Front wall of a trailer's electrical box, facing the drawbar. It also serves as the control panel.

Origin on the ground at the centreline, under the trailer's axle; the wall's front face is 422 mm ahead of it. The wall fills the space between the side walls, 225 mm out on each side, from 128 to 598 high. It carries four bought fittings with M22 threads: a main switch on a 72 × 76 mm plate, a key switch, a cable gland 32 mm across, and a socket for the mains cord. The last two should be low, since their cables leave under the drawbar.

Just ahead of the wall the 50 mm square drawbar runs at height 342 on the centreline. Two 30 mm tubes climb to it from the frame's corners, 213 mm out at height 128. Hands with gloves must reach the switch. Rain and spray. 40 panels a year.

With no load but its fittings, a flat 3 mm sheet of 5052-H32 is enough, laser-cut with all its holes and welded in. It is 449.9 mm wide, a close fit between the side walls for a clean weld, and 470 high.

All four fittings share one hole size, 22.5 mm. The drawbar and its two tubes divide the panel. The main switch goes above them, at height 512 and 30 mm to the right: its plate ends at 472, over 100 mm clear of the drawbar, so a gloved hand gets round the knob. The key switch sits at 395, 150 mm to the left, away from it.

Gland and cord socket are both at 175, 110 mm right and 30 mm left, in the open triangle under the tubes. At that height a tube's inner edge is about 152 mm out, 42 mm from the gland's middle. The tube leans inward at 41° as it climbs, so square to it that is only 31 mm, which leaves the gland 15 mm: it still clears.

The model, in build123d:

```python
"""Box front."""

from build123d import *

BOX_REAR, BOX_KINK, BOX_FRONT, BOX_Y, BOX_FRONT_Y, BOX_Z, BOX_TOP, BOX_SKIN = -362, 210, 422, 252, 228, 128, 598, 3
CUT = Mode.SUBTRACT
PX = (1, 0, 0)
PY = (0, 1, 0)
PZ = (0, 0, 1)


def facing(way, *points):
    """A place at each point, with its z along way."""
    return [Location(Plane(point, x_dir=PZ if way[0] and way[1] else PY if way[0] else PX, z_dir=way)) for point in points]


def rect(u0, u1, v0, v1, r=0):
    return [(u0, v0, r), (u1, v0, r), (u1, v1, r), (u0, v1, r)]


def outline(points):
    """A sketch through corners (u, v), or (u, v, radius) where they are rounded."""
    if not isinstance(points, list):
        return points
    with BuildSketch() as shape:
        Polygon(*[point[:2] for point in points], align=None)
        for point in points:
            if len(point) > 2 and point[2]:
                fillet(shape.vertices().sort_by_distance((*point[:2], 0))[0], point[2])
    return shape.sketch


def across(shape, x0, x1, mode=Mode.ADD):
    """Extrudes a sketch in y and z from x0 to x1."""
    extrude(Plane.YZ.offset(x0) * outline(shape), amount=x1 - x0, dir=PX, mode=mode)


def rods(places, d, z0, z1, mode=Mode.ADD):
    """A cylinder from z0 to z1 at each place."""
    with Locations(*[place * Pos(0, 0, (z0 + z1) / 2) for place in places]):
        Cylinder(d / 2, z1 - z0, mode=mode)


def bores(places, d, z0, z1):
    rods(places, d, z0, z1, CUT)


MAIN_SWITCH, PANEL_LOCK, TRAILER_GLAND, CORD_SOCKET = facing(PX, *[(BOX_FRONT, y, z) for y, z in ((-30, 512), (150, 395), (-110, 175), (30, 175))])


def box_plan(inset):
    slant = (BOX_Y - BOX_FRONT_Y) / (BOX_FRONT - BOX_KINK)
    half = [(BOX_REAR + inset, BOX_Y - inset), (BOX_KINK, BOX_Y - inset), (BOX_FRONT - inset, BOX_FRONT_Y - inset + slant * inset)]
    return [(x, -y) for x, y in half] + half[::-1]


half = box_plan(BOX_SKIN)[3][1] - 0.4
with BuildPart() as panel:
    across(rect(-half, half, BOX_Z, BOX_TOP), BOX_FRONT - BOX_SKIN, BOX_FRONT)
    bores([MAIN_SWITCH, PANEL_LOCK, TRAILER_GLAND, CORD_SOCKET], 22.5, -BOX_SKIN, 0)

result = panel.part
```
